- Carries one end of a tilting bridge from a driven shaft, outdoors.
- Datum: the shaft axis at the arm's inner face; x across, y up.
- The shaft's 40 mm head stands 2 mm past that face. It has six M4 threads at x −13, 0 and 13, y ±7.5, and two 4 mm dowels at y ±15 that stand 4 mm out of it.
- Bridge plate: 108 mm wide, 10 thick, top at y 76. With its shim it ends 2 mm past the inner face. Two M4 threads in its end at x ±45, y 71.
- The housing beside the arm comes to 3 mm from the inner face.
- Worst torque 75 N m, taken by this arm alone: the stalled motor's 1.0 N m through 150:1, at the 50% efficiency that a self-locking worm stays below.
- Screw heads at the bridge should not stick out.
- 200 a year.

A flat 12 mm plate of 6061 does the job, milled from both sides and powder-coated white, with the recess, the rebate and the dowel holes masked: the coat is thicker than the play in their fits. It is 64 mm wide at the shaft and flares to 108 at the top, to match the bridge plate.

The inner face has a round recess and a straight rebate, each 2 mm deep. The recess centres the arm on the shaft's head, and the rebate carries the plate's end, so the screws locate only one thing: the plate's place in x, where the rebate is open at both ends and their holes leave 0.25 mm either way.

The dowels set the angle. If they took all 75 N m, each would see 75 / 0.03 = 2,500 N: 199 MPa of shear in the pin, and 174 MPa on the 4 × 3.6 mm of aluminium it bears on.

The two upper screws sit in 7.6 mm counterbores, 4.2 deep, below the outer face. The tail ends 62 mm under the axis; a pocket 9 mm deep behind it saves about 40 g and leaves a 3 mm skin.

CAD program (CadQuery, mm):

```python
"""Left arm."""

from math import cos, radians, sin, tan
import cadquery as cq

CLEARANCE = {3: 3.4, 4: 4.5, 5: 5.5, 8: 9.0}
M4_HEAD_BORE, M4_HEAD_DEPTH = 7.6, 4.2
LEAD_IN = 0.5
SLIP = 0.03
POCKET_R = 7
DOWEL_D = 4
SHAFT_HEAD_D = 40
ARM_T = 12
ARM_TOP = 76
ARM_WAIST = 2
ARM_BOTTOM = -62
ARM_W = 64
ARM_R = 6
ARM_RECESS = 2
ARM_HOLES = (26, 15)
ARM_DOWEL_PCD, ARM_DOWEL_IN = 30, 4
ARM_POCKET_Z, ARM_POCKET, ARM_POCKET_DEPTH = -40, (52, 32), 9
TOP_PLATE_D, TOP_PLATE_T, TOP_SCREW_Y = 108, 10, 45


def grid(w, d):
    """The four corners of a centred rectangle."""
    return [(sx * w / 2, sy * d / 2) for sx in (-1, 1) for sy in (-1, 1)]


def ring(pcd, count, start=0):
    """Points spaced evenly round a circle."""
    return [(pcd / 2 * cos(radians(start + k * 360 / count)), pcd / 2 * sin(radians(start + k * 360 / count))) for k in range(count)]


def seat(d, depth):
    """A bore with a lead-in."""
    r = d / 2
    return (
        cq.Workplane("XZ")
        .polyline([(0, 0), (r + LEAD_IN, 0), (r, LEAD_IN), (r, depth), (0, depth)])
        .close()
        .revolve(360, (0, 0), (0, 1))
    )


def drilled(x, y, z, d, depth):
    """A hole upwards from z that ends in the drill's cone."""
    r = d / 2
    return (
        cq.Workplane("XZ", origin=(x, y, z))
        .polyline([(0, 0), (r, 0), (r, depth), (0, depth + r * tan(radians(31)))])
        .close()
        .revolve(360, (0, 0), (0, 1))
    )


HUB_SCREWS = grid(*ARM_HOLES)
HEAD_END_SCREWS = HUB_SCREWS + ring(ARM_HOLES[1], 2, 90)
ARM_DOWELS = ring(ARM_DOWEL_PCD, 2, 90)
ARM_TOP_SCREWS = [(s * TOP_SCREW_Y, ARM_TOP - TOP_PLATE_T / 2) for s in (-1, 1)]

edge = [(ARM_W / 2, ARM_BOTTOM), (ARM_W / 2, ARM_WAIST), (TOP_PLATE_D / 2, ARM_TOP - TOP_PLATE_T), (TOP_PLATE_D / 2, ARM_TOP)]
part = (
    cq.Workplane("XY")
    .polyline(edge + [(-x, y) for x, y in edge[::-1]])
    .close()
    .extrude(ARM_T)
)
part = part.edges("|Z").filter(lambda e: abs(e.Center().y - ARM_WAIST) < 0.01).fillet(20)
part = part.edges("|Z and <Y").fillet(ARM_R)

top_recess = cq.Workplane("XY", origin=(0, ARM_TOP - TOP_PLATE_T, 0)).box(
    2 * TOP_PLATE_D, TOP_PLATE_T, ARM_RECESS, centered=(True, False, False)
)
pocket = (
    cq.Workplane("XY", origin=(0, ARM_POCKET_Z, 0))
    .rect(*ARM_POCKET)
    .extrude(ARM_POCKET_DEPTH)
    .edges("|Z")
    .fillet(POCKET_R)
)
part = part.cut(top_recess).cut(pocket).cut(seat(SHAFT_HEAD_D + 0.05, ARM_RECESS))
for x, y in ARM_DOWELS:
    part = part.cut(drilled(x, y, ARM_RECESS, DOWEL_D + SLIP, ARM_DOWEL_IN + 0.6))

top = cq.Workplane("XY", origin=(0, 0, ARM_T))
part = part.copyWorkplane(top).pushPoints(HEAD_END_SCREWS).hole(CLEARANCE[4])
part = (
    part.copyWorkplane(top)
    .pushPoints(ARM_TOP_SCREWS)
    .cboreHole(CLEARANCE[4], M4_HEAD_BORE, M4_HEAD_DEPTH)
)

result = part
```
